- Door in a robot's base that carries the backup cells and their circuit board, so that they come out together.
- Datum: the middle of a flat vertical seat; heights are from the bench.
- Seat: four M3 threads, 24.5 mm to each side, at heights 83 and 124. It ends at 131.
- Opening behind it: 42 mm wide, up to height 126, shared with a 3 mm connector plate that ends at 76.2.
- Board: 40 x 24 x 1.6 mm, held at two points, 16 mm to each side at height 85, and standing 5 mm off.
- Cell holder: two M3 threads, 17 mm to each side at height 115.5.
- Lead: one from the base plugs into the back of the board, with a loop that lets the plate come out.
- IP40: no gap of 1 mm or more.
- Opened by a technician with a hex key. 200 a year.

The plate is 56 mm wide, so it overlaps the 42 mm opening by 7 mm on each side, where the four screws go. It runs from 76.8 to 130 in height. That leaves 0.6 mm to the connector plate: enough to lift it out on its own, and too narrow for the 1 mm test wire.

The board hangs on two threaded standoffs pressed into reamed 4.2 mm holes, and the cell holder on two screws from outside. Nothing is screwed to the base but the plate, so with four screws out the lot comes forward on the lead's loop, and is free once the lead is unplugged from the board.

I use 3 mm mild steel. It gives the pressed standoffs 3 mm of grip and lies flush with its neighbour. The load is a few tens of grams, so strength decides nothing.

The outline is laser-cut with 4 mm corners, the holes are drilled, and the plate is tumbled and zinc-plated.

CAD program (CadQuery, mm):

```python
"""Battery plate."""

import cadquery as cq

PAD_W = 56

CLEAR = {2: 2.4, 2.5: 2.9, 3: 3.4, 4: 4.5, 5: 5.5, 6: 6.6}

PANEL_Z = (15, 130)
PANEL_SEAM = 76.5
BATTERY_SCREWS = [(x, 103.5 + y) for x in (-24.5, 24.5) for y in (-20.5, 20.5)]
PANEL_T = 3
STANDOFF_D = 4.2
BOARD_AT = (0, 93)
BOARD_HOLES = [(-16, -8), (16, -8)]
HOLDER_SCREWS = [(-17, 115.5), (17, 115.5)]
STANDOFFS = [(BOARD_AT[0] - x, BOARD_AT[1] + y) for x, y in BOARD_HOLES]

y0, y1 = PANEL_SEAM + 0.3, PANEL_Z[1]

result = (
    cq.Workplane("XY")
    .moveTo(0, (y0 + y1) / 2)
    .rect(PAD_W, y1 - y0)
    .extrude(PANEL_T)
    .edges("|Z")
    .fillet(4)
    .faces(">Z")
    .workplane(origin=(0, 0, PANEL_T))
    .pushPoints(BATTERY_SCREWS + HOLDER_SCREWS)
    .hole(CLEAR[3])
    .pushPoints(STANDOFFS)
    .hole(STANDOFF_D)
)
```
